Two upright sides carry a lifter's tilting head. An air cylinder behind the head swings them about a horizontal axis.

From that axis, with the head upright:
- a pivot tube of 50 diameter passes through on the axis and is joined to both sides;
- the head's face plate has its back 29 in front, from 25 to 165 below;
- a gearbox wider than the sides starts 40 behind and reaches 167 below;
- the cylinder's 20 mm pin lies 98.3 behind and 302.4 below.

The cylinder pushes or pulls with 3.5 kN, shared by both sides, through a quarter turn. The pane adds 3.4 kN, 160 in front of the axis. Indoors, damp. 120 pieces a year.

Hanger and tilt lever can be one flat plate, which saves a joint right where the cylinder's moment passes. I laser-cut it from 8 mm S355, which also welds well to the tube and the face.

The front edge lies straight against the face plate's back. The rear edge stays 36 behind the axis, ahead of the gearbox, down to 173 below. Only there does the lever turn backward, under the gearbox, to a rounded end of radius 28 about the pin.

The lever is narrowest at its root, about 52 mm wide. At the worst angle 1.76 kN acts 141 mm away: 248 Nm, or under 70 MPa. A boss of radius 38 surrounds the 50.3 mm hole for the tube. The 20 mm pin hole is drilled through both sides after welding, so that the pin runs straight.

The part in build123d (millimetres):

```python
"""Cradle side. Hangs from the tilt axis, is welded to the back of the cradle's face, and runs on under the gearbox as the tilt lever.
The pin hole is shown as drilled after welding: leave it out when the blank is laser-cut."""

from math import cos, radians, sin
from build123d import *

PIN_HOLE = 20
MOUNT_AT = 16
MOUNT_T = 15
HUB_Y, HUB_Z = -60, -95
CRADLE_T = 8
CRADLE_H = 140
CRADLE_BOSS = 38
CRADLE_REAR = 36
TUBE_D = 50
LEVER = 318
LEVER_ANGLE = 72
LEVER_R = 28
ROD_END = (LEVER * cos(radians(LEVER_ANGLE)), -LEVER * sin(radians(LEVER_ANGLE)))
HANGING = (Align.CENTER, Align.CENTER, Align.MAX)


def along(angle, reach, start=(0, 0)):
    return start[0] + reach * cos(radians(angle)), start[1] + reach * sin(radians(angle))


def hole(d, depth):
    """A hole that goes in from each current location."""
    Cylinder(d / 2, depth, align=HANGING, mode=Mode.SUBTRACT)


front, low = HUB_Y + MOUNT_AT + MOUNT_T, HUB_Z - CRADLE_H / 2 - CRADLE_T
tip, heel = along(LEVER_ANGLE / 2, LEVER_R, ROD_END), along(-90 - LEVER_ANGLE / 2, LEVER_R, ROD_END)
with BuildPart() as side:
    with BuildSketch():
        Polygon((front, 0), (front, low), heel, ROD_END, tip, (CRADLE_REAR, low), (CRADLE_REAR, 0), align=None)
        Circle(CRADLE_BOSS)
        with Locations(ROD_END):
            Circle(LEVER_R)
    extrude(amount=CRADLE_T / 2, both=True)
    with Locations((0, 0, CRADLE_T / 2)):
        hole(TUBE_D + 0.3, CRADLE_T)
        with Locations(ROD_END):
            hole(PIN_HOLE, CRADLE_T)

result = side.part
```
